- Holds a touchscreen in a door panel from behind and sets how far its seal is squeezed.
- Panel: 1.5 thick, with a cut-out of 119 x 81.
- Screen: its bezel lies on the panel's front over a foam seal, 2 thick when free, to be squeezed to 1.4. Its flat back is 30 behind the bezel's underside, with two M4 threads, 10 deep, 80 apart on the long centre line.
- A stick-on cable saddle, 44 x 16, needs a flat place between those screws.
- Load: the seal's pressure and a finger's push. Dry, inside the housing.
- 200 a year.

The seal should end up right however hard the fitter turns the screws, so the clamp itself must be the stop. It is a U of 1.5 mm galvanised sheet, laser-cut and folded twice. Its back lies on the screen, and its two legs stand on the panel.

From the screen's back to the panel is 30 − 1.4 − 1.5 = 27.1 mm, and the legs have exactly that inside depth. When they touch, the seal is at 1.4.

The legs' inner faces are 123.5 apart, so they land 2.25 mm outside the cut-out on each side. The strip is 24 wide, which gives the saddle its flat place. The screw holes are 4.5 mm. The zinc is already on the sheet, and in a dry housing the cut edges need nothing more.

The model, in build123d:

```python
"""Screen clamp."""

from build123d import *

SIDES = (1, -1)  # left, right
CLEAR = {3: 3.4, 4: 4.5, 5: 5.5, 6: 6.6, 8: 9}
SKIN = 1.5
BEND_R = 2
SCREEN_CUTOUT = (119, 81)
SCREEN_DEPTH = 30
SCREEN_SCREWS = 80
SCREEN_CLAMP = 24
GASKET_FITTED = 1.4


def folded(points, thick, radius=BEND_R):
    """The section of a bent sheet, from the corners of its middle line and the inside radius."""
    with BuildSketch() as section:
        with BuildLine():
            FilletPolyline(*points, radius=radius + thick / 2)
        trace(line_width=thick)
    return section.sketch


def circles(points, d):
    """A sketch of like holes."""
    with BuildSketch() as holes:
        with Locations(*points):
            Circle(d / 2)
    return holes.sketch


def ear_holes(at, pitch):
    return [(at[0] + side * pitch / 2, at[1]) for side in SIDES]


leg, back, foot = SCREEN_CUTOUT[0] / 2 + 3, -SCREEN_DEPTH - SKIN / 2, -GASKET_FITTED - SKIN
with BuildPart() as clamp:
    extrude(Plane.XZ * folded([(-leg, foot), (-leg, back), (leg, back), (leg, foot)], SKIN), SCREEN_CLAMP / 2, both=True)
    extrude(circles(ear_holes((0, 0), SCREEN_SCREWS), CLEAR[4]), -2 * SCREEN_DEPTH, mode=Mode.SUBTRACT)

result = clamp.part
```
